- Passes the drive from a small motor's gear to a ball roller's gear, under a light guard.
- Neighbours: brass spur gears, module 0.6, 20° pressure angle, 4 mm wide. The roller's has 22 teeth at a centre distance of 15; the motor's has 30 teeth at 17.4. All three axes lie in line.
- Turns on a 684 ball bearing, 4 × 9 × 4, whose inner ring is fixed on a stud. The bearing's inner face is level with that of the brass gears.
- The roller takes at most 0.014 N m and runs at 10,200 rpm.
- No oil or grease: the ball and carpet are close by.
- 40 a year.

Running dry is the real demand. The teeth meet at 7 m/s, and brass on brass would wear without grease. Acetal against brass does not need it.

The centre distances fix 28 teeth. Strength is no issue: 0.014 N m on the roller gear's 6.6 mm pitch radius is about 2 N at the tooth. At 40 a year the blank is turned and the teeth hobbed, with no mould.

The bearing presses into a seat 0.08 mm under its 9 mm outside, because plastic needs more grip than metal. More than 3 mm of material remains between seat and tooth roots.

A lip 0.8 mm thick closes the outer end of the seat and stops the bearing. Its 7.5 mm hole stays clear of the inner ring. The teeth run on over the lip, so the gear is 4.8 mm wide and the hob passes straight through.

The part in CadQuery (millimetres):

```python
"""Idler gear. Acetal, so that it runs dry between the two brass gears."""

import math
import cadquery as cq

LEAD = 0.4  # lead-in chamfer of the bearing's seat
BEARINGS = {  # bore, outside, width, inner ring
    6900: (10, 22, 6, 13.8), 688: (8, 16, 5, 10.6), 686: (6, 13, 5, 8.2), 695: (5, 13, 4, 7.6), 684: (4, 9, 4, 5.6)}
_, IDLER_OUTSIDE, IDLER_BEARING_W, _ = BEARINGS[684]
SPUR_MODULE = 0.6
IDLER_TEETH = 28
SPUR_BACKLASH = 0.06
IDLER_SEAT = IDLER_OUTSIDE - 0.08
IDLER_LIP = 0.8
IDLER_LIP_D = 7.5


def polar(radius, angle):
    return radius * math.cos(math.radians(angle)), radius * math.sin(math.radians(angle))


def flank(module, teeth, backlash):
    """Radius and half the tooth's angle at four points up a 20 degree involute flank."""
    pitch, pressure = module * teeth / 2, math.radians(20)
    base = pitch * math.cos(pressure)
    involute = lambda angle: math.tan(angle) - angle
    half = lambda r: (math.pi * module / 2 - backlash) / (2 * pitch) + involute(pressure) - involute(math.acos(min(base / r, 1)))
    root = pitch - 1.25 * module
    return [(r, half(r)) for r in (root, max(base, root + module / 4), pitch, pitch + module)]


def spur_outline(teeth):
    """A tooth points along +x."""
    side = flank(SPUR_MODULE, teeth, SPUR_BACKLASH)
    root, root_half = side[0][0], math.degrees(side[0][1])
    step = 360 / teeth
    outline = cq.Workplane("XY").moveTo(*polar(root, -root_half))
    for i in range(teeth):
        up, down = [
            [polar(r, i * step + way * math.degrees(half)) for r, half in side] for way in (-1, 1)]
        outline = (
            outline.lineTo(*up[1])
            .threePointArc(up[2], up[3])
            .lineTo(*down[3])
            .threePointArc(down[2], down[1])
            .lineTo(*down[0])
            .threePointArc(polar(root, (i + 0.5) * step), polar(root, (i + 1) * step - root_half))
        )
    return outline.close()


# seat of the 684 bearing, open below, and the hole through the lip
seat = (
    cq.Workplane("XZ")
    .polyline([
        (0, 0),
        (IDLER_SEAT / 2 + LEAD, 0),
        (IDLER_SEAT / 2, LEAD),
        (IDLER_SEAT / 2, IDLER_BEARING_W),
        (IDLER_LIP_D / 2, IDLER_BEARING_W),
        (IDLER_LIP_D / 2, IDLER_BEARING_W + IDLER_LIP),
        (0, IDLER_BEARING_W + IDLER_LIP),
    ])
    .close()
    .revolve(360, (0, 0), (0, 1))
)

idler = spur_outline(IDLER_TEETH).extrude(IDLER_BEARING_W + IDLER_LIP).cut(seat)

result = idler
```
